- Joins the two half shells of a small robot's head to the servo that nods it.
- Datum: the nodding axis, along x; y rearward, z up.
- The servo's body moves with the head. It is 23 mm wide (x ±11.5) and 20 mm deep (y ±10), and ends at z 24.5. Holes for 2 mm tapping screws, 4.5 mm deep, lie in both side faces at y ±8, z 22.5.
- Lead sockets open in one side face between z 6 and 16, and must stay free.
- A fixed fork holds the servo's output from outside; its cheeks start at x ±14.5.
- The shells meet this part with 8 mm bosses at x ±7, z 30. Their end faces are at y -11.5 and +11.5, and M2.5 screws run through from the rear.
- Load: 0.08 kg of head, or 0.9 N m if the servo stalls against an obstacle.
- Needed: 25 a year, indoors.

The servo's free end is the only place to hold it, since the fork and the lead sockets take the rest. So the part is a saddle over that end: a 27 x 23 mm block with a 23 mm slot, sintered in PA12 with no tooling.

Its legs are 2 mm thick. They stop at z 17, 1 mm above the sockets. A 5 mm tapping screw then goes 3 mm into the servo's case.

Above the servo the block is solid, 10.3 mm high. Two 2.8 mm holes run through it from front to back, and the shells' bosses clamp its 23 mm depth between them. If the head is blocked at the height of these screws, a stall puts 0.9 N m / 30 mm = 30 N on them, which solid nylon between two bosses takes easily.

CAD program (build123d, mm):

```python
"""Head carrier. A saddle on the tilt servo, which the head's two shells clamp."""

import math
from build123d import *

SHEET = 2
PLAY = 0.2
M2_CLEAR = 2.3
M25_CLEAR = 2.8
MINI_HALF = 10
MINI_TAIL = 24.5
MINI_FACE = 11.5
MINI_HOLE_HALF = 8
MINI_ROWS = (-7.5, 22.5)
HEAD_SCREWS = [(-7, 30), (7, 30)]
CARRIER = (17, 35)
X, Y, Z = Vector(1, 0, 0), Vector(0, 1, 0), Vector(0, 0, 1)
SKETCH_PLANES = {"x": (Plane.YZ, X), "y": (Plane.XZ, Y), "z": (Plane.XY, Z)}
FAR = 200


def outline(corners, inset=0):
    """A polygon of (u, v) or (u, v, corner radius), moved inward by inset."""
    spots = [Vector(*corner[:2]) for corner in corners]
    hand = math.copysign(1, sum(a.cross(b).Z for a, b in zip(spots, spots[1:] + spots[:1])))
    ends, edges = [], []
    for k, corner in enumerate(corners):
        a, b = (spots[k] - spots[k - 1]).normalized(), (spots[(k + 1) % len(spots)] - spots[k]).normalized()
        turn = math.atan2(a.cross(b).Z, a.dot(b))
        spot = spots[k] + (Z * hand).cross(a + b) * (inset / (1 + a.dot(b)))
        radius = max(corner[2] - inset * math.copysign(1, turn * hand), 0) if corner[2:] else 0
        run = radius * math.tan(abs(turn) / 2)
        ends.append((spot - a * run, spot + b * run))
        if run > 1e-6:
            edges.append(Edge.make_tangent_arc(ends[-1][0], a, ends[-1][1]))
    edges += [Edge.make_line(p[1], q[0]) for p, q in zip(ends, ends[1:] + ends[:1]) if (p[1] - q[0]).length > 1e-6]
    face = Face(Wire(edges))
    return face if face.normal_at().Z > 0 else -face


def rectangle(u0, u1, v0, v1, radius=0):
    return outline([(u0, v0, radius), (u1, v0, radius), (u1, v1, radius), (u0, v1, radius)])


def centred(width, height, radius=0, at=(0, 0)):
    return rectangle(at[0] - width / 2, at[0] + width / 2, at[1] - height / 2, at[1] + height / 2, radius)


def discs(d, spots=((0, 0),)):
    with BuildSketch() as sketch:
        with Locations(*spots):
            Circle(d / 2)
    return sketch.sketch


def pad(sketch, axis, start, end, mode=Mode.ADD, at=Pos()):
    """Extrudes a sketch along x (drawn in y, z), y (drawn in x, z) or z (drawn in x, y)."""
    plane, way = SKETCH_PLANES[axis]
    extrude(at * Pos(way * start) * plane.location * sketch, abs(end - start), dir=turned(at, way * math.copysign(1, end - start)), mode=mode)


def cut(sketch, axis, start=-FAR, end=FAR, at=Pos()):
    pad(sketch, axis, start, end, Mode.SUBTRACT, at)


def turned(place, way):
    return (place * Pos(way)).position - place.position


low, high = CARRIER
with BuildPart() as carrier:
    pad(centred(2 * (MINI_FACE + SHEET), 2 * MINI_HALF + 3, 1), "z", low, high)
    cut(rectangle(-MINI_FACE, MINI_FACE, 0, MINI_TAIL + PLAY), "y")
    cut(discs(M2_CLEAR, [(y, MINI_ROWS[1]) for y in (-MINI_HOLE_HALF, MINI_HOLE_HALF)]), "x")
    cut(discs(M25_CLEAR, HEAD_SCREWS), "y")

result = carrier.part
```
